This cover closes the left cheek of a robot's shoulder over the reducer and carries on the cheek's rounded outside. Datum: the shoulder axis at the cheek's flat face; x forward, z up, y outward, in mm.

- Cheek outline: about R86 round the axis, down to a straight sill at z −142 from about x −89 to 13; flanks at about x −105 and 64 at z −75.
- M4 threads (x, z): (0, 79), (79, 12), (50, −80), (2, −134), (−82, −134), (−98, −72), (−69, 40).
- Between them: a nitrile gasket, 0.8 thick when squeezed.
- Reducer: 120 across to y 21; screw heads on a 132 circle to y 19.
- Customers' clips need two M4 threads at x ±10, z 28.

Stay within y 45. It must seal to IP54 and take knocks from cartons. We need 400 a year.

The cover is a domed shell with bosses, at 400 a year: sand-cast A356, faced on the joint, drilled, tumbled and painted. It is stiff enough to press a solid gasket between seven screws.

The outside continues the cheek's curved form to y 31. With a 4 mm wall the inside is at y 27, which clears the reducer by 6 mm in the middle and about 2 mm at its lower edge, where the cover slopes in. The lower edge starts 0.5 mm above the sill and slopes up by 3° for draft.

Five of the screw heads are sunk, and all seven have 2.7 mm of metal under them. Five screws lie close to the outline. At the top one a round pocket would leave only 86 − 79 − 3.9 = 3 mm of wall, so these five pockets open outward as notches. The pockets are cut 28 mm deep from y 3.5, to y 31.5, so that screw and key go straight in. At 26 mm they would end at y 29.5, and about 1 mm of metal would roof the three upper ones, where the outside lies at about y 30.5. The two screws at the sill keep round pockets. The cover is thin there, so the rear head stands out by about 2.5 mm and the front one by under 1 mm; both end at y 7.5, well within the bulge above them.

The clips get a raised pad, milled at y 35. Its M4 threads are 4 mm deep and blind in about 8 mm of metal, so they don't break the seal.

The part in CadQuery (millimetres):

```python
"""Left shoulder cover. The origin is the robot's, at floor level on its upright axis; the brief's datum lies at (40, 96, 390)."""

import math
import cadquery as cq

X, Y = cq.Vector(1, 0, 0), cq.Vector(0, 1, 0)
PITCH = 0.7  # ISO 261, M4
CLEARANCE = 4.5  # ISO 273 medium
COUNTERBORE = 7.8
DRILL_POINT = 140
STOCK = 2  # machining stock on castings
DRAFT = 1.5
GASKET = 0.8

SHOULDER_FORWARD = 40
TURRET_ROWS = [
    (-100, 214, 100, 214, 100, 50, 50, 13.4, 18),
    (-99, 232, 100, 230, 101, 48, 49, 10, 18),
    (-95, 254, 100, 248, 104, 40, 43, 6, 18),
    (-87, 288, 103, 276, 111, 28, 26, 3, 18),
    (-68, 346, 111, 317, 123, 11, 9, 1, 18),
    (-54, 386, 118, 343, 127, 4, 4, 0.5, 18),
    (-44, 417, 124, 363, 127, 3, 3, 0.5, 18),
]
SHOULDER_SEAM, SHOULDER_SILL = 96, 248
SHOULDER_SPOTS = [(40, 469), (119, 402), (90, 310), (42, 256), (-42, 256), (-58, 318), (-29, 430)]
SHOULDER_NOTCHES, COVER_NOTCH = {0: 90, 1: 9, 2: -27, 5: 185, 6: 150}, (22, 7)  # the pockets of these screws open outward, in this direction
SHOULDER_WALL, COVER_BOSS = 4, 10.5
SCREW_GRIP, SCREW_SINK = 3.5, 28  # sunk from beyond the cover's outside, so that no pocket keeps a roof
COVER_PAD, COVER_PAD_PITCH = (32, 12), 20  # for the customers' clips
SHOULDER_PAD_AT = cq.Plane((SHOULDER_FORWARD, 131, 418), X, Y)


def slab(plane, length, width, radius, start, end, taper=0.0):
    """A rounded rectangle on a plane, from one height to another."""
    outline = cq.Sketch().rect(length, width).vertices().fillet(min(radius, min(length, width) / 2 - 0.1))
    return cq.Workplane(plane).workplane(offset=start).placeSketch(outline).extrude(end - start, taper=taper)


def section(x0, z0, x1, z1, half, crown0, crown1, bulge, corner):
    """Four arcs with blended corners, from (x0, z0) to (x1, z1) and half to either side."""
    low, high = cq.Vector(x0, 0, z0), cq.Vector(x1, 0, z1)
    way = (high - low).normalized()
    a, b, wide = low + way * crown0, high - way * crown1, Y * (half - bulge)
    arcs = []
    for start, end, out, rise in (
        (a - wide, a + wide, way * -1, crown0),
        (a + wide, b + wide, Y, bulge),
        (b + wide, b - wide, way, crown1),
        (b - wide, a - wide, Y * -1, bulge),
    ):
        chord = (end - start) * 0.5
        sweep = 2 * math.atan(rise / chord.Length)
        radius, along = chord.Length / math.sin(sweep), chord.normalized()
        turns = [(sweep - corner / radius) * k / 3 for k in range(-3, 4)]
        points = [start + chord + (along * math.sin(t) + out * (math.cos(t) - math.cos(sweep))) * radius for t in turns]
        arcs.append((points, [along * math.cos(t) - out * math.sin(t) for t in (turns[0], turns[-1])], radius * turns[4]))
    edges = []
    for (points, ways, step), (after, next_ways, _) in zip(arcs, arcs[1:] + arcs[:1]):
        edges.append(cq.Edge.makeSpline(points, [w * step for w in ways], parameters=list(range(7)), scale=False))
        edges.append(cq.Edge.makeBezier([points[-1], points[-1] + ways[1] * (corner * 0.6), after[0] - next_ways[0] * (corner * 0.6), after[0]]))
    return cq.Wire.assembleEdges(edges)


def even(rows, count):
    """Rows at even steps, on curves that pass through the given ones and never overshoot them."""
    steps = [max(math.dist(a[:2], b[:2]), math.dist(a[2:4], b[2:4])) for a, b in zip(rows, rows[1:])]
    rates = [[(v - u) / h for u, v in zip(a, b)] for a, b, h in zip(rows, rows[1:], steps)]
    slopes = [rates[0], *([2 * p * q / (p + q) if p * q > 0 else 0 for p, q in zip(a, b)] for a, b in zip(rates, rates[1:])), rates[-1]]
    out = []
    for i in range(count):
        s, k = i * sum(steps) / (count - 1), 0
        while k < len(steps) - 1 and s > steps[k]:
            s, k = s - steps[k], k + 1
        t, h = s / steps[k], steps[k]
        weights = (1 + 2 * t) * (1 - t) ** 2, t * t * (3 - 2 * t), t * (1 - t) ** 2 * h, t * t * (t - 1) * h
        out.append([sum(w * v for w, v in zip(weights, values)) for values in zip(rows[k], rows[k + 1], slopes[k], slopes[k + 1])])
    return out


def within(rows, wall):
    """The rows of the room inside a wall."""
    out = []
    for k, (x0, z0, x1, z1, half, crown0, crown1, bulge, corner) in enumerate(rows):
        before, after = rows[max(k - 1, 0)], rows[min(k + 1, len(rows) - 1)]
        way, less = cq.Vector(x1 - x0, z1 - z0, 0).normalized(), 1 - wall / half
        low, high = (
            way * (wall / way.cross(cq.Vector(after[i] - before[i], after[i + 1] - before[i + 1], 0).normalized()).Length)
            for i in (0, 2)
        )
        out.append((x0 + low.x, z0 + low.y, x1 - high.x, z1 - high.y, half - wall, crown0 * less, crown1 * less, bulge * less, max(corner - wall, 3)))
    return out


def hull(rows):
    """A smooth body through rows; a barrel about y closes its last section."""
    body = cq.Solid.makeLoft([section(*row) for row in even(rows, 2 * len(rows))])
    x0, z0, x1, z1 = rows[-1][:4]
    middle, way = cq.Vector((x0 + x1) / 2, 0, (z0 + z1) / 2), cq.Vector(x1 - x0, 0, z1 - z0)
    onward = middle - cq.Vector((rows[0][0] + rows[0][2]) / 2, 0, (rows[0][1] + rows[0][3]) / 2)
    halves = cq.Face.makeFromWires(section(*rows[-1])).split(cq.Face.makePlane(600, 600, middle, way))
    half = max(halves.Faces(), key=lambda face: face.Center().dot(way))
    barrel = cq.Solid.revolve(half.outerWire(), [], 180, middle, middle + way.cross(onward).normalized())
    return cq.Workplane(obj=body.fuse(barrel, glue=True, tol=1e-4).clean().Solids()[0])


def above_sill(rise, under):
    """All that lies outside a shoulder's seam, from a height over its sill."""
    start, far, sill = SHOULDER_SEAM + GASKET - under, 140, SHOULDER_SILL + rise
    outline = [(start, sill), (far, sill + (far - start) * math.tan(math.radians(2 * DRAFT))), (far, 500), (start, 500)]
    return cq.Workplane("YZ", origin=(-150, 0, 0)).polyline(outline).close().extrude(300)


screw_seat = SHOULDER_SEAM + SCREW_GRIP
notch_length, notch_width = COVER_NOTCH
notches = []
for k, angle in SHOULDER_NOTCHES.items():
    x, z = SHOULDER_SPOTS[k]
    way = cq.Vector(math.cos(math.radians(angle)), 0, math.sin(math.radians(angle)))
    notches.append(cq.Plane(cq.Vector(x, screw_seat, z) + way * ((notch_length - notch_width + 1) / 2), way, Y))

skin = (
    hull(TURRET_ROWS)
    .intersect(above_sill(0.5, STOCK), clean=False)
    .union(slab(SHOULDER_PAD_AT, COVER_PAD[0] + 2, COVER_PAD[1] + 2, COVER_PAD[1], -6, STOCK, 6), clean=False)
    .clean()
)

room = hull(within(TURRET_ROWS, SHOULDER_WALL)).intersect(above_sill(10, STOCK + 1), clean=False)
boss_length = 140 - (SHOULDER_SEAM - 3)
for k, (x, z) in enumerate(SHOULDER_SPOTS):
    if k not in SHOULDER_NOTCHES:
        root = COVER_BOSS / 2 + boss_length * math.tan(math.radians(DRAFT))
        boss = cq.Solid.makeCone(root, COVER_BOSS / 2, boss_length, cq.Vector(x, 140, z), cq.Vector(0, -1, 0))
        room = room.cut(boss, clean=False)
for notch in notches:
    room = room.cut(slab(notch, notch_length - notch_width + COVER_BOSS + 1, COVER_BOSS, COVER_BOSS / 2, -7, 40, -DRAFT), clean=False)

cover = skin.cut(room, clean=False)

# The face with which a cover lies on its gasket
gasket_face = cq.Plane((30, SHOULDER_SEAM + GASKET, SHOULDER_SILL + 120), X, Y * -1)
cover = cover.cut(slab(gasket_face, 220, 250, 10, 0, STOCK + 1), clean=False)

# Clearance holes, and counterbores where the heads are sunk
heads = cq.Workplane("XZ", origin=(0, screw_seat, 0)).pushPoints(SHOULDER_SPOTS).circle(COUNTERBORE / 2).extrude(-(SCREW_SINK + 0.1))
shanks = cq.Workplane("XZ", origin=(0, screw_seat + 0.1, 0)).pushPoints(SHOULDER_SPOTS).circle(CLEARANCE / 2).extrude(SCREW_GRIP + 0.2)
cover = cover.cut(heads, clean=False).cut(shanks, clean=False)
for notch in notches:
    cover = cover.cut(slab(notch, notch_length, notch_width, notch_width / 2 - 0.1, 0, SCREW_SINK), clean=False)

cover = cover.cut(slab(SHOULDER_PAD_AT, 50, 26, 10, 0, STOCK + 1), clean=False)

# Threads at their major diameter, each with the rest of its drilled hole
d, depth = 4, 4
core, deep = 3.3, depth + 2 * PITCH
point = core / 2 / math.tan(math.radians(DRILL_POINT / 2))
profile = [(0, 0.1), (d / 2, 0.1), (d / 2, -depth), (core / 2, -depth), (core / 2, -deep), (0, -deep - point)]
for x in (-COVER_PAD_PITCH / 2, COVER_PAD_PITCH / 2):
    thread = cq.Workplane("XY", origin=(SHOULDER_FORWARD + x, 131, 418)).polyline(profile).close().revolve(360, (0, 0, 0), (0, 1, 0))
    cover = cover.cut(thread, clean=False)

result = cover
```
